Spans the open rear of a small tilting camera housing from top to bottom and takes the drive that tilts it. Datum: the tilt axis, as x; y aft, z up, camera level.

- Housing: ABS, open at the rear, 19.8 mm high inside. Its rear edge is at y 2.8, stepped forward to y 2.0 between x −6.6 and 6.6. The joint is permanent.
- Drive: a 21-tooth pinion, module 0.6, 20° pressure angle, at x 4 to 6.5. Its centre is 18 mm from the axis, 18° above straight aft.
- Travel: 2° up to 90° down. Torque at the axis is 8 mN m lasting, 30 mN m peak.
- A flat flex, 6 mm wide, centred at x −5.2, leaves the housing about 37° above straight aft and stays put while the housing turns.
- A fixed wall stands 12.1 mm behind the axis from x −10.8 to 2.2.
- The tool may have no side core. 200,000 a year.

The pinion and the 18 mm centre distance fix the wheel: 2 × 18 / 0.6 − 21 = 39 teeth. The travel of 92° covers ten of them, so a sector of 13 is enough. At 30 mN m the tooth force is 30 / 11.7 = 2.6 N, about 4 MPa at the tooth's root.

The material is ABS, which cements well to the ABS housing. The part is moulded along the tilt axis, so the teeth lie in the direction of pull and need no side core.

Its body is a drum of 10.9 mm radius about the axis, which clears the wall at every angle. Walls are 1.1 to 1.3 mm thick, and the drum is cored from the end away from the gear. Two tongues enter the housing for the cement. The drum's 13 mm width sits in the step with 0.1 mm each side and lines the teeth up with the pinion.

An opening spanning 105° at the end away from the teeth lets the drum turn round the flex.

The part in build123d (millimetres):

```python
"""Camera back."""

from functools import cache
from math import acos, cos, degrees, radians, sin, tan
from build123d import *

CAM_WALL = 0.9
DRAFT = 1
GAP = 0.1
CAM_Z = 10.8
CAM_REAR = 2
DRUM_R, DRUM_X, DRUM_TONGUE_Y, BACK_WALL, FLANGE_IN_R = 10.9, 6.5, -1.5, 1.05, 7.5
FLEX_X = -5.2
FLEX_W = 6
FLEX_ANGLES = (-55, 50)
GEAR_MODULE = 0.6
WHEEL_TEETH = 39
SECTOR_TEETH = 13
GEAR_W = 2.5
BACKLASH = 0.1
MESH_ANGLE = 18
GEAR_X = DRUM_X - GEAR_W


def slope(angle):
    return tan(radians(angle))


def polar(r, angle):
    return r * cos(radians(angle)), r * sin(radians(angle))


def block(x0, x1, y0, y1, z0, z1):
    return Solid.make_box(abs(x1 - x0), abs(y1 - y0), abs(z1 - z0), Plane((min(x0, x1), min(y0, y1), min(z0, z1))))


def prism(points, plane, start, end):
    """A polygon in the plane, drawn along its normal from start to end."""
    with BuildPart() as part:
        with BuildSketch(plane.offset(start)):
            with BuildLine():
                Polyline(*points, close=True)
            make_face()
        extrude(amount=end - start, dir=plane.z_dir)
    return part.part


def teeth_sketch(teeth, first, count, plane):
    """Involute teeth of 20 degrees on their root circle: count of them, clockwise from the angle first."""
    pitch_r = GEAR_MODULE * teeth / 2
    base_r, root_r, tip_r = pitch_r * cos(radians(20)), pitch_r - 1.25 * GEAR_MODULE, pitch_r + GEAR_MODULE
    involute = lambda r: degrees(tan(acos(base_r / max(r, base_r))) - acos(base_r / max(r, base_r)))
    half = lambda r: 90 / teeth - degrees(BACKLASH / 4 / pitch_r) + involute(pitch_r) - involute(r)
    start_r = max(root_r, base_r)
    with BuildSketch(plane) as sketch:
        with BuildSketch(mode=Mode.PRIVATE) as tooth:
            with BuildLine():
                for side in (1, -1):
                    ThreePointArc(*[polar(r, side * half(r)) for r in (start_r, pitch_r, tip_r)])
                Line(polar(tip_r, half(tip_r)), polar(tip_r, -half(tip_r)))
                Polyline(polar(start_r, half(start_r)), polar(root_r - 0.3, half(start_r)), polar(root_r - 0.3, -half(start_r)), polar(start_r, -half(start_r)))
            make_face()
        with Locations(*[Rot(Z=first - k * 360 / teeth) for k in range(count)]):
            add(tooth.sketch)
        Circle(root_r)
    return sketch.sketch


def drum_section(inset, x):
    """The camera's round back with the two tongues that enter the shell."""
    tongue = CAM_Z - CAM_WALL - 0.05 - inset
    with BuildSketch(Plane.YZ.offset(x)) as section:
        Circle(DRUM_R - inset)
        with Locations((CAM_REAR + inset, 0)):
            Rectangle(3 * DRUM_R, 3 * DRUM_R, align=(Align.MIN, Align.CENTER), mode=Mode.INTERSECT)
        with Locations((DRUM_TONGUE_Y - 2 * inset, 0)):
            Rectangle(CAM_REAR + 1.5 - DRUM_TONGUE_Y + 2 * inset, 2 * tongue, align=(Align.MIN, Align.CENTER))
    return section.sketch


@cache
def make_camera_back():
    first, inside = MESH_ANGLE + 2 * 360 / WHEEL_TEETH, DRUM_X - BACK_WALL
    edge = first + 180 / WHEEL_TEETH
    with BuildPart() as sector:
        extrude(teeth_sketch(WHEEL_TEETH, first, SECTOR_TEETH, Plane.YZ.offset(GEAR_X)), amount=GEAR_W)
        add(prism([(CAM_REAR, CAM_REAR * slope(edge)), (CAM_REAR, -2 * DRUM_R), (2 * DRUM_R, -2 * DRUM_R), polar(2 * DRUM_R, edge)], Plane.YZ, 0, 2 * DRUM_X), mode=Mode.INTERSECT)
    with BuildPart() as back:
        extrude(drum_section(0, GEAR_X), amount=GEAR_W)
        loft([drum_section(0, GEAR_X), drum_section(GAP, -DRUM_X)], ruled=True)
        add(sector.part)
        loft([drum_section(BACK_WALL + 2.5 * GAP, inside), drum_section(BACK_WALL + 1.5 * GAP, -DRUM_X)], ruled=True, mode=Mode.SUBTRACT)
        add([block(side * inside, side * 2 * DRUM_X, -DRUM_R, CAM_REAR, -DRUM_R, DRUM_R) for side in (1, -1)], mode=Mode.SUBTRACT)
        Cylinder(FLANGE_IN_R, 3 * DRUM_X, rotation=(0, 90, 0), mode=Mode.SUBTRACT)
        # The flex runs flat through this opening, far from the teeth, and keeps its way while the back turns round it
        with BuildSketch(Plane.YZ.offset(FLEX_X + FLEX_W / 2 + 0.6)):
            Polygon((0, 0), polar(3 * DRUM_R, FLEX_ANGLES[0]), polar(3 * DRUM_R, FLEX_ANGLES[1]), align=None)
        extrude(amount=-FLEX_W, taper=-DRAFT, mode=Mode.SUBTRACT)
    return back.part


result = make_camera_back()
```
